Cables rise through the middle of a robot's turning base joint. This piece parts them from the gear room around it. It stands still while the turret turns about it by ±180°, at up to 110°/s.

Levels are upward from the underside of the fixed reducer carrier, on the joint's axis:

- The carrier has four M6 threads, 14 mm deep, on a 136 mm circle. Its O-ring presses down between diameters 117 and 124.
- Below level 0 there is a recess 170 mm wide and 20 mm deep.
- The hollow reducer has a 114 mm bore.
- A lip seal for a 110 mm shaft, with a dust lip, sits at 174 to 186, and turns.
- A turning collar of 111.6 mm bore lies from 186 to 206.
- A plastic liner, 98 mm outside, is pressed in from above. Its 106 mm flange rests at 206.
- Grease outside, cables inside. The robot grinds, so fine dust settles round the collar.
- The lathe takes 300 mm. 300 pieces a year.

The seal fixes the outside at 110 mm and the liner fixes the bore at 98 mm, so the wall is 6 mm. That leaves 2 mm all round in the reducer's bore, and 0.8 mm in the collar, narrow enough to keep chips and coarse grit off the seal, but not fine dust.

The piece is turned from C45 hollow bar. The lip slides at only 1.92 rad/s × 0.055 m = 0.11 m/s, but dust that gets under it would wear a groove in soft steel. The pipe as drawn has no hardened track. Before it is made, its outside must be induction-hardened to 55 HRC from level 170 to 190, then ground without lead to 110 h11 and Ra 0.2 to 0.8.

A flange of 156 x 8 mm at the foot bears up against the carrier. It covers the O-ring, takes the four screws and fits inside the 170 mm recess. With the flange the pipe is 214 mm long, within the lathe's reach.

The top has a slim outer taper, 1 mm over 2 mm, that leads it into the seal. The bore opens by 3 mm at both ends, and at the top this starts the liner.

The part in CadQuery (millimetres):

```python
"""Cable pipe. z runs up from the flange's underside, 8 mm below the carrier's; J1_SEAT and DECK are heights above the floor."""

import cadquery as cq

CLEAR = {3: 3.4, 4: 4.5, 5: 5.5, 6: 6.6, 8: 9, 10: 11, 12: 13.5, 16: 17.5, 20: 22}  # ISO 273

CARRIER_PILOT = 6
J1_SEAT = 150
PIPE_D, PIPE_BORE, PIPE_FLANGE = 110, 98, (156, 8)
PIPE_COLLAR = (134, 8)
DECK = 342

PIPE_Z = J1_SEAT - CARRIER_PILOT - PIPE_FLANGE[1]
PIPE_LENGTH = DECK + PIPE_COLLAR[1] - PIPE_Z
PIPE_PROFILE = [(PIPE_BORE / 2 + 3, 0), (PIPE_FLANGE[0] / 2, 0), (PIPE_FLANGE[0] / 2, PIPE_FLANGE[1]), (PIPE_D / 2, PIPE_FLANGE[1]), (PIPE_D / 2, PIPE_LENGTH - 2),
                (PIPE_D / 2 - 1, PIPE_LENGTH), (PIPE_BORE / 2 + 3, PIPE_LENGTH), (PIPE_BORE / 2, PIPE_LENGTH - 4), (PIPE_BORE / 2, 4)]
PIPE_HOLES = cq.Workplane("XY").polarArray(136 / 2, 45, 360, 4).circle(CLEAR[6] / 2).extrude(PIPE_FLANGE[1])

result = (
    cq.Workplane("XZ")
    .polyline(PIPE_PROFILE)
    .close()
    .revolve(360, (0, 0, 0), (0, 1, 0))
    .cut(PIPE_HOLES)
)
```
